Inside a 230 V heater, two bare crimp splices join the supply cores to the element's leads. Each needs its own insulating cover before the space round them is filled with a poured insulating compound.

Measured from the splice's middle and axis:
- The splice is 3.3 mm across and 8 mm long.
- The second splice lies parallel, 6 mm away; the earthed chamber wall is 4.2 mm away at its nearest.
- The supply core is 2.2 mm across. It is free for 19 mm below the splice, and the cover waits there during crimping.
- One splice has an earthed barrel, 3.2 mm across, 3.4 mm off its axis, from 6.5 mm up.
- The compound must be able to flow between the covers and the wall.
- Test voltage 1.5 kV for a minute; up to 170 °C in service.
- 12,000 a year, two in each heater.

Heat rules out ordinary PVC tubing, so the cover is silicone, cut from extruded tube. A plain length needs no mould.

The bore is 3.3 mm, the same as the splice, so the sleeve slides up over the 2.2 mm core and then sits closely on the metal. A 0.5 mm wall makes it 4.3 mm across. That leaves 1.7 mm between the two sleeves and 2 mm to the chamber wall for the compound to fill.

The length is 14 mm. It covers the 8 mm splice with 3 mm to spare at each end, which allows for a sleeve that is not quite centred. It is also short enough to wait on the 19 mm of free core, with 5 mm left over, while the splice is crimped.

One sleeve's upper end meets the earthed barrel and gives by 0.3 mm; only insulated wire lies inside it there. The 1.5 kV test is still to be done, on sleeve and compound together.

The part in build123d (millimetres):

```python
"""Splice sleeve, its lower end on z = 0; the splice's middle comes at z = 7."""

from build123d import *

UP = (Align.CENTER, Align.CENTER, Align.MIN)
SPLICE_D = 3.3
SLEEVE_D = 4.3
SLEEVE_L = 14
d = SLEEVE_D
bore = SPLICE_D
length = SLEEVE_L

with BuildPart() as part:
    Cylinder(d / 2, length, align=UP)
    Hole(bore / 2)

result = part.part
```
